One side of a robot's narrow reel case carries the tether reel, its motor and the upper support of a camera mast. In millimetres from the reel's axis, y to the rear and z up, it takes a bearing holder with a 30 spigot and three M3 on a 38 circle at (0, 0); a gear motor with an 18 pilot and four M3 on a 28 circle at (-45, 0); a mast stay with two M4 at y = -152 and -190, z = 55, that pushes with about 75 N; a motor cover of 101 x 82 centred on (-24.5, -2); and three lid hinges along the top. Inside it carries a media converter, a dosimeter and a motor driver, each on two M3 60 apart along y, centred on (-129, -91), (-127, 28) and (23, -95). Outside it carries a rear camera on two M3 at (87.4, 2) and (73.6, 10). Cables need a hole of 12 at (43, 23) and, under the motor cover, one of 14 at (-24.5, -29). Two bars on the deck hold the wall: the front one with M3 at (-325, 65), (-325, 5), (-233, -20) and (-199, -117), the rear one with M3 at y = 102, z = -117, -22 and 68. The deck lies at z = -150 and the lid at z = 88, the case may run from y = -340 to 120, and forward of y = -212 it must clear an electronics housing that reaches z = -63; ten are needed a year, and they are hosed down.

All neighbours bolt on flat, so the wall is one laser-cut plate of 3 mm 6061, anodised against wash water. It needs no bend. Only the six hinge screws have threads in it; all others pass through clearance holes.

The plate is 443 long and 238 high. Its foot starts at y = -207, and the front underside steps up in slanted lines to clear the electronics housing.

The bore for the bearing holder is 30.2 and that for the motor 18.4. Laser-cut holes are good enough here, because the play in bore and screw holes lets the fitter set the gears' backlash. The pinion hides the motor's screws, so the motor is tightened first; the bearing holder, with 0.1 of play each way, is then shifted and tightened from the motor's side, before the motor cover goes on.

Screws along the front and rear edges tie the wall to bars that stand on the deck. Along the case they take the stay's 75 N. Square to the wall it bends the sheet between the bars, so the mast's sway must be tested.

The model, in CadQuery:

```python
"""Inner wall, drawn flat: x runs to the rear and y up, with the reel's axis at (87, 357). The motor's side is z = 0, the reel's side z = 3."""

import math
import cadquery as cq

DECK_Z = 195
DECK_T = 12
DECK_TOP = DECK_Z + DECK_T
CASE_X = 16
WALL_T = 3
CASE_LID_T = 3
CASE_FRONT, CASE_FOOT, CASE_REAR, CASE_TOP, BAR_W = -246, -120, 197, 445, 16
CASE_CHIN = [(CASE_FRONT, CASE_TOP), (CASE_FRONT, 352), (-150, 330), (CASE_FOOT, 300), (CASE_FOOT, DECK_TOP)]
HINGES_Y, HINGE_PIN, HINGE_HOLE = (-216, -24, 170), (CASE_X - 1.5, CASE_TOP + CASE_LID_T + 1.5), (11, 8)
REEL_AT = (87, 357)
REEL_TEETH = 54
REEL_PINION_TEETH = 36
REEL_MOTOR_AT = (REEL_AT[0] - (REEL_TEETH + REEL_PINION_TEETH) / 2, REEL_AT[1])
DRIVE_BOX_AT, DRIVE_BOX = (62.5, 355), (101, 82, 111)
REAR_CAMERA_AT = (190, 350)
REAR_CAMERA_DIP = 30
REAR_CAMERA_SCREWS = [(0, -18), (0, -34)]
REAR_LEAD_AT = (130, 380)
CASE_UNITS = {"converter": (-42, 266), "dosimeter": (-40, 385), "driver": (110, 262)}
MAST_Y = -84
STAY_Z = 412
THREADS = {2.5: (0.45, 2.05, 2.9), 3: (0.5, 2.5, 3.4), 4: (0.7, 3.3, 4.5), 5: (0.8, 4.2, 5.5), 6: (1, 5, 6.6), 8: (1.25, 6.8, 9), 16: (1.5, 14.5, 17),
           20: (1.5, 18.5, 21)}


def polar(r, angle, about=(0, 0)):
    return about[0] + r * math.cos(math.radians(angle)), about[1] + r * math.sin(math.radians(angle))


def bolt_circle(d, count, start=0, about=(0, 0)):
    return [polar(d / 2, start + 360 * k / count, about) for k in range(count)]


def both(points):
    """The points and their mirror images."""
    return [(s * x, y) for x, y in points for s in (1, -1)]


def corners(x, y, about=(0, 0)):
    return [(about[0] + u, about[1] + v) for u, v in both([(x, y), (x, -y)])]


POST_Y = CASE_REAR - BAR_W / 2
NOSE_SCREWS = [(CASE_FRONT + 8, 422), (CASE_FRONT + 8, 362), (-146, 337), (CASE_FOOT + 8, 240)]
POST_SCREWS = [(POST_Y, 240), (POST_Y, 335), (POST_Y, 425)]
HOLDER_SCREWS = bolt_circle(38, 3, about=REEL_AT)
REEL_MOTOR_SCREWS = bolt_circle(28, 4, 45, REEL_MOTOR_AT)
DRIVE_BOX_SCREWS = corners(DRIVE_BOX[0] / 2 - 7, DRIVE_BOX[1] / 2 - 7, DRIVE_BOX_AT)
UNIT_EARS = both([(30, 0)])
STAY_SCREWS = both([(19, 0)])


def moved(points, to):
    return [(to[0] + x, to[1] + y) for x, y in points]


wall = (
    cq.Workplane("XY")
    .polyline(CASE_CHIN + [(CASE_REAR, DECK_TOP), (CASE_REAR, CASE_TOP)])
    .close()
    .extrude(WALL_T)
    .pushPoints(NOSE_SCREWS + POST_SCREWS + HOLDER_SCREWS)
    .circle(THREADS[3][2] / 2)
    .cutBlind(WALL_T)
    .pushPoints([REEL_AT])
    .circle(30.2 / 2)
    .cutBlind(WALL_T)
)

wall = (
    wall.pushPoints([REEL_MOTOR_AT])
    .circle(18.4 / 2)
    .cutBlind(WALL_T)
    .pushPoints(REEL_MOTOR_SCREWS + DRIVE_BOX_SCREWS)
    .circle(THREADS[3][2] / 2)
    .cutBlind(WALL_T)
    .pushPoints([p for at in CASE_UNITS.values() for p in moved(UNIT_EARS, at)])
    .circle(THREADS[3][2] / 2)
    .cutBlind(WALL_T)
    .pushPoints(moved(STAY_SCREWS, (MAST_Y, STAY_Z)))
    .circle(THREADS[4][2] / 2)
    .cutBlind(WALL_T)
    .pushPoints([(y + s * HINGE_HOLE[1], HINGE_PIN[1] - HINGE_HOLE[0]) for y in HINGES_Y for s in (1, -1)])
    .circle(3 / 2)
    .cutBlind(WALL_T)
    .pushPoints([(DRIVE_BOX_AT[0], REEL_AT[1] - 29)])  # motor lead and fibre
    .circle(14 / 2)
    .cutBlind(WALL_T)
    .pushPoints([polar(z, -REAR_CAMERA_DIP, REAR_CAMERA_AT) for _, z in REAR_CAMERA_SCREWS])
    .circle(THREADS[3][2] / 2)
    .cutBlind(WALL_T)
    .pushPoints([REAR_LEAD_AT])
    .circle(12 / 2)
    .cutBlind(WALL_T)
)

result = wall
```
